This piece guides the leaning plunger of a cherry pitter and strips the pitted fruit off its punch. 60,000 a year.

Datum O: plunger axis at the housing's deck. The axis leans 30° forward; s runs up it.
- **Housing:** a wedge-shaped seat from 12.2 mm ahead of O to 37.5 behind, 50.5 mm wide at O, 36 mm 15 lower. Catch edges at ±22.4 mm, 23 below O, 27 long, centred 7.5 behind. Fruit to 28 mm enters from behind, over a floor 50 below O.
- **Sleeve (ABS):** mouth 28.4 × 19.9 mm, a circle with two flats; 12 mm up, a ledge opens to 31.4. The ledge must stop at s = 93.5; stroke 70 mm.
- **Cap:** lands at s = 109 with up to 200 N; its 23.6 × 15.1 mm ribs enter 16 mm.
- **Spring:** 9.8 mm outside, 11.6 N, foot at s = -3.
- **Punch:** 5.5 mm, tip 7.5 mm, resting at s = -4.

Guide and plunger must come off by hand for washing.

Catches that bend often and a surface that slides on ABS call for acetal, injection moulded with two cores along the tube that meet at the nose.

The tube is 28 × 19.5 mm, leaving the sleeve 0.2 mm of play, and its flats stop rotation. Slots free two tongues in its round ends. Each carries a barb that catches the ledge by 1.1 mm. From root to barb is 28 mm, so the sleeve's push over the barb strains it about 1.5 × 3.5 × 1.1 / 28² = 0.7 %, with 3.5 mm the height of the curved section. Fingers press nearer the root, which strains it about twice as much. An 8 mm ring above the tongues ties the walls together and takes the cap's blow.

At the foot is a 10.2 mm spring pocket, then a funnel to an 8 mm throat that passes the tip. The 14 mm nose around it strips the fruit.

The bridge below is open at the sides for rinsing. Its rear wall leaves 38 mm for fruit and holds back a second layer of all but the smallest. Two clips 2.2 mm thick snap into the housing and release when pressed together.

CAD program (CadQuery, mm):

```python
"""Guide. Its origin is O, and z is s, up the plunger's axis.
The bridge is first drawn upright, x rearward, with O at x = 12.5, z = 173."""

import cadquery as cq
from math import radians, sqrt, tan

DRAFT = 0.6
LENGTH = 151
DECK = 173
TOP = 200
MOUTH_W = 59
CHANNEL_W = 31
AXIS_X = 12.5
LEAN = 30
AXIS = cq.Location(cq.Vector(AXIS_X, 0, DECK), cq.Vector(0, 1, 0), -LEAN)
BRIDGE_TOP_W, BRIDGE_FOOT_W, BRIDGE_Z, BRIDGE_FRONT, BRIDGE_X = 50.5, 36, 158, 0.3, 40
BRIDGE_T, GATE_X, GATE_Z, GATE_H = 2.5, 50, 161, 3  # the rear wall's lower edge holds back fruit that rides on the queue
CLIP_X, CLIP_W, CLIP_Y, CLIP_T, CLIP_Z, CLIP_BARB, CLIP_NOSE = 20, 27, 22, 2.2, 150, 1, 4
TUBE, FLAT_R = (19.5, 28, 7), 150
SLOT_X, SLOT_W, SLOT_S = 6.3, 2, 65.5
BORE, TUBE_S, BARB, BARB_L = (15.5, 24, 5), 109, 1.3, 5.5
SPRING_S, NOSE_S, NOSE_D, THROAT_D, FUNNEL_D = -3, -6, 14, 8, 8.6
SLEEVE_S = 81.5
PLAY = 0.2
LEDGE = 12
TONGUE_L = SLEEVE_S + LEDGE + BARB_L - SLOT_S
SPRING_D = 9.8


def above(z):
    """All the room above a height in the bridge's upright frame, seen from the tube's frame."""
    size = 2 * LENGTH
    room = cq.Workplane("XY", origin=(0, 0, z)).box(size, size, size, centered=(True, True, False))
    return cq.Workplane(obj=room.val().moved(AXIS.inverse))


def wedge():
    """The bridge's outline, seen from the front."""
    half = [(BRIDGE_FOOT_W / 2, BRIDGE_Z), (BRIDGE_TOP_W / 2, DECK), (MOUTH_W / 2, TOP), (MOUTH_W / 2, TOP + 5)]
    return half + [(-y, z) for y, z in reversed(half)]


def oval(sizes, grow=0):
    """The section of tube, sleeve and cap: a circle with two slightly bowed flats."""
    centre = FLAT_R - sizes[0] / 2
    flat, end, corner = sizes[0] / 2 + grow, sizes[1] / 2 + grow, sizes[2] + grow
    x = ((centre + flat) ** 2 - end**2 - centre**2) / (2 * centre)
    y = sqrt(end**2 - x**2)
    section = (
        cq.Workplane("XY")
        .moveTo(x, -y)
        .threePointArc((flat, 0), (x, y))
        .threePointArc((0, end), (-x, y))
        .threePointArc((-flat, 0), (-x, -y))
        .threePointArc((0, -end), (x, -y))
        .close()
        .val()
    )
    return section.fillet2D(corner, section.Vertices())


def spline_section(section, z):
    """A section as splines, lifted to its height."""
    return section.transformGeometry(cq.Matrix([[1, 0, 0, 0], [0, 1, 0, 0], [0, 0, 1, z]]))


def bridge_side():
    """The bridge seen from the side."""
    # its rear wall slopes down to the fruit gate
    return [(BRIDGE_FRONT, BRIDGE_Z), (BRIDGE_X, BRIDGE_Z), (BRIDGE_X, GATE_Z), (GATE_X, GATE_Z),
            (GATE_X - GATE_H * tan(radians(LEAN)), GATE_Z + GATE_H), (BRIDGE_X, DECK), (BRIDGE_FRONT, DECK)]


def under_bridge():
    """The room under the bridge, seen from the side."""
    t, low = BRIDGE_T, CLIP_Z - 2 * CLIP_NOSE
    return [(BRIDGE_FRONT + t, low), (GATE_X - t, low), (GATE_X - t, GATE_Z), (BRIDGE_X - t / 2, DECK - t), (BRIDGE_FRONT + t, DECK - t)]


def guide_cores():
    """The hollows of the guide: the tube's bore with the spring's seat and the punch's throat, and the room between the clips."""
    narrowing = (TUBE_S - NOSE_S) * tan(radians(DRAFT))
    bore = cq.Solid.makeLoft(
        [spline_section(oval(BORE, -narrowing), NOSE_S), spline_section(oval(BORE), TUBE_S)], True
    )
    # the floor drains through the seat; a funnel leads the tip in
    seat = SPRING_D / 2 + PLAY
    throat = (
        cq.Workplane("XZ")
        .polyline([(0, NOSE_S), (THROAT_D / 2, NOSE_S), (THROAT_D / 2, SPRING_S - 1.5), (FUNNEL_D / 2, SPRING_S), (seat, SPRING_S),
                   (seat + 0.1, SPRING_S + 2), (seat + 1.2, SPRING_S + 7), (0, SPRING_S + 7)])
        .close()
        .revolve(360, (0, 0, 0), (0, 1, 0))
    )
    upper = cq.Workplane(obj=bore).intersect(above(DECK)).union(throat)

    room = cq.Workplane("XZ").polyline(under_bridge()).close().extrude(CHANNEL_W, both=True)
    # nose: its end strips the cherry off the punch
    nose_l = 2 * -NOSE_S
    nose = cq.Solid.makeCone(NOSE_D / 2, NOSE_D / 2 + nose_l * tan(radians(1)), nose_l, cq.Vector(0, 0, NOSE_S))
    lower = (
        cq.Workplane(obj=room.val().moved(AXIS.inverse))
        .intersect(between_clips())
        .cut(cq.Workplane(obj=nose))
    )
    return upper, lower


def between_clips():
    top = CLIP_Y - CLIP_T - 0.3
    foot = top + 100 * tan(radians(DRAFT))
    return (
        cq.Workplane("YZ")
        .polyline([(-foot, -90), (foot, -90), (top, 10), (-top, 10)])
        .close()
        .extrude(LENGTH, both=True)
    )


bridge = cq.Workplane("XZ").polyline(bridge_side()).close().extrude(MOUTH_W / 2, taper=DRAFT)
bridge = bridge.union(bridge.mirror("XZ"))
bridge = bridge.intersect(cq.Workplane("YZ").polyline(wedge()).close().extrude(LENGTH))
# open at the sides, so that nothing is trapped
side_l = 10
side = (
    cq.Workplane("XZ", origin=(0, BRIDGE_FOOT_W / 2 - 1 + side_l, 0))
    .polyline(under_bridge())
    .close()
    .offset2D(side_l * tan(radians(DRAFT)), "intersection")
    .extrude(side_l, taper=DRAFT)
)
bridge = bridge.cut(side).cut(side.mirror("XZ"))
# clips: pressed together from below, they let the guide lift out
inner = CLIP_Y - CLIP_T - 0.5
clip = (
    cq.Workplane("YZ", origin=(CLIP_X, 0, 0))
    .polyline([(inner, DECK - 1), (inner, CLIP_Z - CLIP_NOSE), (CLIP_Y - 0.5, CLIP_Z - CLIP_NOSE), (CLIP_Y + PLAY + CLIP_BARB, CLIP_Z - 1),
               (CLIP_Y + PLAY + CLIP_BARB, CLIP_Z), (CLIP_Y, CLIP_Z), (CLIP_Y, DECK - 1)])
    .close()
    .extrude(CLIP_W / 2, both=True)
)
bridge = bridge.union(clip).union(clip.mirror("XZ"))

tube_foot = -TUBE[0] / 2
tube = cq.Workplane(obj=cq.Solid.extrudeLinear(oval(TUBE), [], cq.Vector(0, 0, TUBE_S - tube_foot)))
tube = tube.translate((0, 0, tube_foot)).intersect(above(DECK - 1))
tube = tube.faces(">Z").edges().chamfer(0.5)


def at_tube_foot(edge):
    """Whether an edge runs where the tube meets the deck."""
    centre = edge.Center()
    height = (AXIS * cq.Location(centre)).toTuple()[0][2]
    return abs(centre.x) < TUBE[0] / 2 + 0.1 and abs(centre.y) < TUBE[1] / 2 + 0.1 and abs(height - DECK) < 0.5


guide = cq.Workplane(obj=bridge.val().moved(AXIS.inverse)).union(tube)
guide = guide.edges().filter(at_tube_foot).fillet(0.5)

# Barbs
r, s = TUBE[1] / 2, SLEEVE_S + LEDGE
barb = (
    cq.Workplane("YZ")
    .polyline([(r - 1, s), (r + BARB, s), (r + BARB, s + 1.5), (r - 0.2, s + BARB_L), (r - 1, s + BARB_L)])
    .close()
    .revolve(50, (0, 0, 0), (0, 1, 0))
)
for turn in (-25, 155):
    guide = guide.union(barb.rotate((0, 0, 0), (0, 0, 1), turn))

# Two round-ended slots free each tongue. They join above it, under a ring that ties the tube's walls together
x_in, x_out = SLOT_X - SLOT_W / 2, SLOT_X + SLOT_W / 2
roof, top = SLOT_S + TONGUE_L, SLOT_S + TONGUE_L + SLOT_W
r_low, r_top = 0.9, 2.5
m_low, m_top = r_low * (1 - sqrt(0.5)), r_top * (1 - sqrt(0.5))
slots = (
    cq.Workplane("XZ", origin=(0, -BORE[1] / 3, 0))
    .moveTo(-x_out + r_low, SLOT_S)
    .lineTo(-x_in - r_low, SLOT_S)
    .threePointArc((-x_in - m_low, SLOT_S + m_low), (-x_in, SLOT_S + r_low))
    .lineTo(-x_in, roof)
    .lineTo(x_in, roof)
    .lineTo(x_in, SLOT_S + r_low)
    .threePointArc((x_in + m_low, SLOT_S + m_low), (x_in + r_low, SLOT_S))
    .lineTo(x_out - r_low, SLOT_S)
    .threePointArc((x_out - m_low, SLOT_S + m_low), (x_out, SLOT_S + r_low))
    .lineTo(x_out, top - r_top)
    .threePointArc((x_out - m_top, top - m_top), (x_out - r_top, top))
    .lineTo(-x_out + r_top, top)
    .threePointArc((-x_out + m_top, top - m_top), (-x_out, top - r_top))
    .lineTo(-x_out, SLOT_S + r_low)
    .threePointArc((-x_out + m_low, SLOT_S + m_low), (-x_out + r_low, SLOT_S))
    .close()
    .extrude(TUBE[1] / 2, taper=-DRAFT)
)
guide = guide.cut(slots).cut(slots.mirror("XZ"))

for core in guide_cores():
    guide = guide.cut(core)

result = guide
```
